A knob sets a mower's cutting height, and it has to click and stay at each of five positions. This spring makes the click.
- It mounts on a boss with a 2.9 mm screw. Datum: the boss's top, at the screw.
- A 2 mm peg, 1.5 mm high, stands 6 mm from the screw toward the knob's track. The support under the spring ends 8 mm from the screw.
- The knob's flat underside is 3 mm above the datum. Its notches are V-shaped, 0.9 mm deep and 3.6 mm wide, on a 22 mm radius; the track runs along the spring's length 31 mm from the screw.
- The cutter's weight turns the knob back with up to 0.03 N m, before friction.
- Turning by finger and thumb, both ways.
- Damp, unlubricated; 20,000 a year.

The click needs a small force over half a millimetre of movement, many times, in the damp. A leaf of hard 301 strip does that, blanked and formed in one run.

It is 7 mm wide and 0.61 mm thick, free for 23 mm from its support to its nose. Pressed down over the support's edge, it also bows up behind it, as far as the screw's head 5.2 mm back. That gives 3 × 190,000 × 0.132 / (23² × (23 + 0.75 × 5.2)), about 5.3 N/mm. The nose stands 0.52 mm into a notch, so leaving it takes about 2.8 N. Riding over the notch's edge, the rounded nose meets a slope of about 0.37 at 1.75 N, which holds 0.014 N m at 22 mm radius. Friction must hold the rest of the cutter's pull. The bending stress is about 150 MPa, low for spring strip.

The leaf rises at 30° and falls again past a rounded nose, so it rides out of the notch the same way in both directions. Two holes, for screw and peg, stop it from swinging sideways.

The part in FreeCAD (millimetres):

```python
"""Detent leaf."""

import math
import FreeCAD as App
import Part
from FreeCAD import Vector

DIAL_Z = 182
LEAF_T, LEAF_W, LEAF_L, LEAF_Z = 0.61, 7, 31, 179


def outline(points, y):
    """A polygon in x, z with round corners. A third number of a point is that corner's own radius."""
    corners = [Vector(p[0], y, p[1]) for p in points]
    ends = []
    for k, corner in enumerate(corners):
        if len(points[k]) < 3:
            ends.append([corner])
            continue
        r = points[k][2]
        come = (corner - corners[k - 1]).normalize()
        go = (corners[(k + 1) % len(corners)] - corner).normalize()
        half = math.acos(come.dot(go)) / 2
        ends.append([
            corner - come * (r * math.tan(half)),
            corner + (go - come).normalize() * (r * (1 / math.cos(half) - 1)),
            corner + go * (r * math.tan(half)),
        ])
    edges = []
    for here, there in zip(ends, ends[1:] + ends[:1]):
        if len(here) == 3:
            edges.append(Part.Arc(*here).toShape())
        edges.append(Part.LineSegment(here[-1], there[0]).toShape())
    return Part.Wire(edges)


LEAF_RAMP, LEAF_RADIUS, LEAF_TAIL = 30, 2.5, 4
LEAF_HOLES = [(LEAF_L, 3.2), (LEAF_L - 6, 2.2)]  # x, diameter: screw and peg


def leaf_line():
    """Corners of the leaf's underside, from its screw's end to its tip; its nose lies at x = 0."""
    rise = DIAL_Z + 0.3 - LEAF_Z
    slope = math.tan(math.radians(LEAF_RAMP))
    return [(LEAF_L + LEAF_TAIL, 0), (rise / slope, 0), (0, rise), (-3, rise - 3 * slope)]


a, b, c, d = leaf_line()
t, ramp = LEAF_T, math.radians(LEAF_RAMP)
upper = [(d[0] - t * math.sin(ramp), d[1] + t * math.cos(ramp)), (0, c[1] + t / math.cos(ramp), LEAF_RADIUS + t), (b[0] + t * math.tan(ramp / 2), t, LEAF_RADIUS), (a[0], t)]
profile = outline([a, (*b, LEAF_RADIUS + t), (*c, LEAF_RADIUS), d, *upper], -LEAF_W / 2)
leaf = Part.Face(profile).extrude(Vector(0, LEAF_W, 0))
leaf = leaf.cut([Part.makeCylinder(d / 2, 2, Vector(x, 0, -1)) for x, d in LEAF_HOLES])

result = leaf
Part.show(result)
```
